This piece joins everything on a small toy car that pupils build by hand. Datum: middle of its underside, x across, y along, z up; the floor is at z = -12 mm.

- Two 2 mm steel axles along x at y = ±18, z = -1.75, free to turn and inserted endwise. Spacers on them bear on faces at x = ±15.
- Motor, 6 mm across: axis along x at y = -7.55, z = -3, can from x = -13 to 1. It goes in by hand before the axles, without tools. A gear on the axle at y = -18 then blocks it on that side.
- Two 0.6 mm motor leads pass to the top near the middle.
- On top, two tape pads, 20 x 11 mm, at (1, -12) and (0, 19).
- Load: 110 N down at y = -13, for a moment.
- 50,000 a year; tools open and shut only, without side cores.

The bearings and the motor seat are undercuts, yet the tool has no side cores. So I mould the plate in ABS with a window over each undercut, through which a blade of the upper tool half forms it. ABS also takes tape well.

Each bearing is a saddle under the plate with a strap looped below it, bored 2.2 mm for free running. The saddles end at x = ±15 and take the spacers' thrust.

Two hooks pass under the motor and open toward the gear. They are 2.2 mm thick at the back, where they bend most, and thin to 1 mm at the tip. The barb springs 0.5 mm as the can passes. Flared ribs hold the can endwise with 0.15 mm at each end.

The plate is 53 x 30 x 2 mm. The load puts 15.3 N x 29 mm = 442 N mm on the section at the motor windows, whose modulus is 16.4 mm³: 27 MPa, against a yield of about 40. The leads rise through an 8.5 x 4 mm slot.

CAD program (FreeCAD, mm):

```python
"""Chassis plate."""

from math import asin, cos, radians, sin, tan

import FreeCAD as App
import Part
from FreeCAD import Vector

DRAFT = 1
SHUT_DRAFT = 3  # where steel shuts on steel
ROOT_R = 0.4  # inside corners of the mouldings
WHEELBASE = 36
AXLE_Z = 10.25
AXLE_D = 2
BEARING_D = AXLE_D + 0.2  # running fit for the axles
DRIVE_Y, FREE_Y = -WHEELBASE / 2, WHEELBASE / 2
PLATE_W, PLATE_L, PLATE_T, PLATE_R, PLATE_EDGE = 30, 53, 2, 5, 0.4
PLATE_Z = 12
AXLE_DROP = PLATE_Z - AXLE_Z
LUG_X, LUG_L, LUG_H, LUG_R = 12.2, 5.4, 4.8, 1.3
LUG_WINDOW = (2.3, 2.6)
SADDLE_W, SADDLE_L = 5.4, 4.4  # upper half of each bearing
WIRE_SLOT, WIRE_SLOT_Y = (8.5, 4), 2.5
DIMPLE_D, DIMPLE_H, DIMPLE_Y = 2, 0.15, -22.3
MOTOR_D, MOTOR_L = 6, 14
MOTOR_X = -13
MOTOR_Y = -7.55
CRADLE_XS = (-9.8, -1.4)  # the middle of each hook
CRADLE_WINDOW = (2.7, 6.8)
HOOK_T, HOOK_TIP_T = 2.2, 1
BARB_Y, BARB_LEAD = 1.4, (0.5, 0.3)  # past the middle of the can; length and fall of the lead-in
BARB_PRELOAD = 0.15  # 2 N press the can against the plate and the hook's back; it clicks in at 25 MPa, and bears 10 N on the motor's shaft
MOTOR_STOP, MOTOR_STOP_GAP = (1.2, 4, 1.2), 0.15  # a rib at each end of the can
MOTOR_STOP_LEAD = (0.7, 1.5)  # across and along the rib, on the side that the motor comes from


def lean(height, angle=DRAFT):
    return height * tan(radians(angle))


def tangent_arc(start, end, tangent):
    """An arc that leaves its start along the tangent."""
    chord = end - start
    toward = Vector(tangent).normalize() + Vector(chord).normalize()
    middle = start + toward * (chord.Length / toward.Length**2)
    return Part.Arc(start, middle, end).toShape()


def fillet_polyline(points, radii):
    """The edges of an open polyline with a radius at each inner corner."""
    edges, start = [], points[0]
    for before, corner, after, r in zip(points, points[1:], points[2:], radii):
        a, b = (before - corner).normalize(), (after - corner).normalize()
        setback = r / tan(a.getAngle(b) / 2)
        p, q = corner + a * setback, corner + b * setback
        edges += [Part.LineSegment(start, p).toShape(), tangent_arc(p, q, corner - before)]
        start = q
    return edges + [Part.LineSegment(start, points[-1]).toShape()]


def drafted_polygon(points, height):
    """A convex polygon, extruded along z and narrowing by the draft."""
    inset, far = lean(abs(height)), []
    for before, corner, after in zip(points[-1:] + points[:-1], points, points[1:] + points[:1]):
        a, b = (before - corner).normalize(), (after - corner).normalize()
        far.append(corner + (a + b) * (inset / sin(a.getAngle(b))) + Vector(0, 0, height))
    return Part.makeLoft([Part.makePolygon(p + p[:1]) for p in (points, far)], True, True)


def round_outline(centres, r):
    """The outline around equal circles, whose centres run counterclockwise."""
    up, edges = Vector(0, 0, 1), []
    for a, b, c in zip(centres, centres[1:] + centres[:1], centres[2:] + centres[:2]):
        along, onward = (b - a).normalize(), (c - b).normalize()
        start, end = b + along.cross(up) * r, b + onward.cross(up) * r
        middle = b + (along - onward).normalize() * r
        edges.append(Part.LineSegment(a + along.cross(up) * r, start).toShape())
        edges.append(Part.Arc(start, middle, end).toShape())
    return Part.Wire(edges)


def drafted_round(centres, r, height):
    """A round-cornered outline, extruded along z and narrowing by the draft."""
    far = [c + Vector(0, 0, height) for c in centres]
    return Part.makeLoft([round_outline(centres, r), round_outline(far, r - lean(abs(height)))], True, True)


def blade(edges, width):
    """A y-z profile, as wide as its window in the deck and tapering downward, so that the mould needs no slides."""
    depth = PLATE_T + MOTOR_D + HOOK_T
    top, bottom = width / 2, width / 2 - lean(depth, SHUT_DRAFT)
    profile = Part.Face(Part.Wire(edges))
    profile.translate(Vector(-width, 0, 0))
    wedge = Part.Face(Part.makePolygon([
        Vector(-top, -PLATE_L, PLATE_T),
        Vector(top, -PLATE_L, PLATE_T),
        Vector(bottom, -PLATE_L, PLATE_T - depth),
        Vector(-bottom, -PLATE_L, PLATE_T - depth),
        Vector(-top, -PLATE_L, PLATE_T),
    ])).extrude(Vector(0, 2 * PLATE_L, 0))
    return profile.extrude(Vector(2 * width, 0, 0)).common(wedge)


def lug_strap():
    root, foot = LUG_L / 2, LUG_L / 2 - lean(LUG_H)
    outside = fillet_polyline(
        [
            Vector(0, root + 1, 0),
            Vector(0, root, 0),
            Vector(0, foot, -LUG_H),
            Vector(0, -foot, -LUG_H),
            Vector(0, -root, 0),
            Vector(0, -root - 1, 0),
        ],
        (ROOT_R, LUG_R, LUG_R, ROOT_R),
    )
    inside = Part.makePolygon([
        Vector(0, -root - 1, 0),
        Vector(0, -root - 1, ROOT_R),
        Vector(0, root + 1, ROOT_R),
        Vector(0, root + 1, 0),
    ])
    return blade(outside + inside.Edges, LUG_WINDOW[0])


def lug_window():
    """The window over a lug, which ends in the lower half of the bearing."""
    top, r = LUG_WINDOW[1] / 2, BEARING_D / 2
    left, right = Vector(0, -r, -AXLE_DROP), Vector(0, r, -AXLE_DROP)
    sides = Part.makePolygon([left, Vector(0, -top, PLATE_T), Vector(0, top, PLATE_T), right])
    seat = Part.Arc(right, Vector(0, 0, -AXLE_DROP - r), left).toShape()
    return blade(sides.Edges + [seat], LUG_WINDOW[0])


def hook_seat():
    """The inside of a hook: its back, its bottom, the barb and the end of the lead-in."""
    r = MOTOR_D / 2
    barb = Vector(0, -BARB_Y, BARB_PRELOAD - r - r * cos(asin(BARB_Y / r)))
    return Vector(0, r, -r), Vector(0, 0, -MOTOR_D), barb, barb - Vector(0, *BARB_LEAD)


def cradle_hook():
    """A hook as it leaves the core, before the blade through its window hollows it; it is thickest where it bends most."""
    back, _, barb, tip = hook_seat()
    shoulder = back + Vector(0, HOOK_T, 0)
    root = Vector(0, back.y + HOOK_T + lean(back.y), 0)
    toe = tip + Vector(0, lean(HOOK_TIP_T, SHUT_DRAFT), -HOOK_TIP_T)
    end = root + Vector(0, 1, 0)
    outside = fillet_polyline([end, root, shoulder], [ROOT_R])
    outside.append(tangent_arc(shoulder, toe, shoulder - root))
    inside = Part.makePolygon([toe, tip, barb, Vector(0, 0, ROOT_R), end + Vector(0, 0, ROOT_R), end])
    return blade(outside + inside.Edges, CRADLE_WINDOW[0])


def cradle_window():
    """The window over a hook, which ends in its seat for the motor."""
    back, bottom, barb, tip = hook_seat()
    top = CRADLE_WINDOW[1] / 2
    sides = Part.makePolygon([
        barb,
        tip,
        Vector(0, -MOTOR_D / 2, 0),
        Vector(0, -top, PLATE_T),
        Vector(0, top, PLATE_T),
        back,
    ])
    seat = [
        tangent_arc(back, bottom, Vector(0, 0, -1)),
        tangent_arc(bottom, barb, Vector(0, -1, 0)),
    ]
    return blade(sides.Edges + seat, CRADLE_WINDOW[0])


def motor_stops():
    """The ribs at the can's two ends, about its middle, flared toward the gear."""
    (width, length, height), (across, along) = MOTOR_STOP, MOTOR_STOP_LEAD
    x, y = MOTOR_L / 2 + MOTOR_STOP_GAP, length / 2
    stop = drafted_polygon(
        [
            Vector(x, y, 0),
            Vector(x, along - y, 0),
            Vector(x + across, -y, 0),
            Vector(x + width, -y, 0),
            Vector(x + width, y, 0),
        ],
        -height,
    )
    return [stop, stop.mirror(Vector(0, 0, 0), Vector(1, 0, 0))]


def copies(shape, places):
    return [shape.translated(Vector(x, y, 0)) for x, y in places]


LUGS = [(x, y) for x in (-LUG_X, LUG_X) for y in (DRIVE_Y, FREE_Y)]
CRADLES = [(x, MOTOR_Y) for x in CRADLE_XS]

x, y = PLATE_W / 2 - PLATE_R, PLATE_L / 2 - PLATE_R
plate = drafted_round([Vector(x, y, 0), Vector(-x, y, 0), Vector(-x, -y, 0), Vector(x, -y, 0)], PLATE_R, PLATE_T)
plate = plate.makeFillet(PLATE_EDGE, [e for e in plate.Edges if e.BoundBox.ZMin > PLATE_T - 0.01])

# bearing saddles, whose ends take the thrust of the spacers
x, y = SADDLE_W / 2, SADDLE_L / 2
saddle = drafted_polygon([Vector(x, y, 0), Vector(-x, y, 0), Vector(-x, -y, 0), Vector(x, -y, 0)], -AXLE_DROP)
saddle_x = (PLATE_W - SADDLE_W) / 2
plate = plate.fuse(copies(saddle, [(x, y) for x in (-saddle_x, saddle_x) for y in (DRIVE_Y, FREE_Y)])).removeSplitter()
plate = plate.fuse(copies(lug_strap(), LUGS)).removeSplitter()
plate = plate.cut([
    Part.makeCylinder(BEARING_D / 2, 2 * PLATE_W, Vector(-PLATE_W, y, -AXLE_DROP), Vector(1, 0, 0))
    for y in (DRIVE_Y, FREE_Y)
])
plate = plate.cut(copies(lug_window(), LUGS)).removeSplitter()

# motor cradle and end stops
plate = plate.fuse(copies(cradle_hook(), CRADLES)).removeSplitter()
plate = plate.cut(copies(cradle_window(), CRADLES)).removeSplitter()
motor_middle = Vector(MOTOR_X + MOTOR_L / 2, MOTOR_Y, 0)
plate = plate.fuse([stop.translated(motor_middle) for stop in motor_stops()]).removeSplitter()

# way for the motor's leads
slot_r = WIRE_SLOT[1] / 2
slot_x = WIRE_SLOT[0] / 2 - slot_r
plate = plate.cut(drafted_round(
    [Vector(-slot_x, WIRE_SLOT_Y, PLATE_T), Vector(slot_x, WIRE_SLOT_Y, PLATE_T)], slot_r, -PLATE_T
))
plate = plate.cut(Part.makeCylinder(DIMPLE_D / 2, DIMPLE_H, Vector(0, DIMPLE_Y, PLATE_T - DIMPLE_H)))

result = plate.removeSplitter()
Part.show(result)
```
